At each end of a pool robot's drive, a propeller draws filtered water in from around its shaft and throws it out along the shaft. The cage guides that water.

- Datum: shaft axis, z outward from the outer face of the drive's end cap.
- The end cap closes the inner end. It has a locating collar of 54.2 diameter, 2.5 high, and two fixing points at x ±34 for 3.5 mm screws.
- Propeller: 52 diameter, blades from z 42 to 54, with the shaft's tip at z 62.
- The outlet tube begins at z 68; the cage must lead up to it without touching.
- Flow: 135 l/min, with as little loss at the entry as possible.
- A jammed twig can bring 0.14 N m. Always under chlorinated water.
- We need 120,000 a year.

Water has to come in sideways and leave lengthways, so the cage is a tube with a windowed half and a plain half. I mould it in polycarbonate, which is tough enough for a twig thrown about by the blades.

Twenty-four windows, each 9 mm long, lie in three rows between z 8 and 39. Together they open about 4,000 mm², against 2,260 mm² in the duct, so the entry does not choke the pump. They are all cut in one direction, so the two mould halves form them without slides. Flats in the bore behind them give that steel a surface to shut on. The ring of twenty has corners, not flats, on the x axis. Flats there would lie parallel to the mould's opening direction, and the steel of the twelve outer windows would scrape about 3 mm along them at 0°, wear and let flash through. Turned by half a step, 9°, every flat stands at least 9° off that direction.

From z 40.5 the bore is a round duct of 53.6 mm, which leaves 0.8 mm at the blade tips and widens slightly outward for its core. The tube ends at z 67.4, 0.6 mm before the outlet. At the foot it slips over the collar, and two 3 mm ears take the screws.

CAD program (CadQuery, mm):

```python
"""Propeller cage. z runs outward from the end cap."""

import math
import cadquery as cq

LEAST_DRAFT = 0.6  # degrees, in the windows and the round duct
SMALL, MEDIUM, LARGE = 2.9, 3.5, 4.2  # thread-forming screws
CLEAR = {SMALL: 3.2, MEDIUM: 3.9, LARGE: 4.6}
PORT_X = 62
PORT_SCREW_R = 34
CAP_T = 4
PROP_R = 26
TIP_GAP = 0.8
CAGE_R, CAGE_BORE, CAGE_END, CAGE_WINDOWS = 29.6, 27, 133.4, (8, 9, 3)  # windows: first, width, count


def slope(degrees):
    return math.tan(math.radians(degrees))


def cage_windows():
    """Cut along y, in three rows of four each side of the parting."""
    first, width, count = CAGE_WINDOWS
    lanes = [(-CAGE_R - 2, -16), (-14, -1), (1, 14), (16, CAGE_R + 2)]
    depth = CAGE_R + 2
    more = 2 * depth * slope(LEAST_DRAFT)
    return [
        cq.Workplane("XZ", origin=((a + b) / 2, way * 1.3, first + width / 2 + k * (width + 2)))
        .rect(b - a, width)
        .workplane(offset=-way * depth)
        .rect(b - a + more, width + more)
        .loft(ruled=True)
        for a, b in lanes
        for k in range(count)
        for way in (-1, 1)
    ]


CAGE_L, CAGE_DUCT, CAGE_FLATS = CAGE_END - PORT_X - CAP_T, 40.5, 20


def cage_lands():
    """Behind the windows the bore has flats, on which the windows' steel shuts. Corners lie on the x axis, so that each flat stands at least 9 degrees off the mould's opening along y."""
    corners = 2 / math.cos(math.pi / CAGE_FLATS)
    return (
        cq.Workplane("XY")
        .polygon(CAGE_FLATS, (CAGE_BORE + 0.3) * corners)
        .workplane(offset=CAGE_DUCT)
        .polygon(CAGE_FLATS, (CAGE_BORE - 0.1) * corners)
        .loft(ruled=True)
    )


def cage_duct():
    r, h = PROP_R + TIP_GAP, CAGE_L - CAGE_DUCT
    return cq.Workplane(obj=cq.Solid.makeCone(r, r + h * slope(LEAST_DRAFT), h, cq.Vector(0, 0, CAGE_DUCT)))


cage = (
    cq.Workplane("XZ")
    .polyline([(0, 0), (CAGE_R + 0.4, 0), (CAGE_R + 0.4, 5), (CAGE_R, 5.5), (CAGE_R - 0.3, CAGE_L), (0, CAGE_L)])
    .close()
    .revolve(360, (0, 0, 0), (0, 1, 0))
    .cut(cage_lands())
    .cut(cage_duct())
)

for way in (-1, 1):
    cage = cage.union(
        cq.Workplane("XY")
        .moveTo(way * (CAGE_R - 1), -6)
        .lineTo(way * (PORT_SCREW_R + 1), -3.9)
        .threePointArc((way * (PORT_SCREW_R + 4), 0), (way * (PORT_SCREW_R + 1), 3.9))
        .lineTo(way * (CAGE_R - 1), 6)
        .close()
        .extrude(3)
    )

cage = cage.cut(
    cq.Workplane("XY")
    .pushPoints([(PORT_SCREW_R, 0), (-PORT_SCREW_R, 0)])
    .circle(CLEAR[MEDIUM] / 2)
    .extrude(3)
)

for window in cage_windows():
    cage = cage.cut(window)

result = cage
```
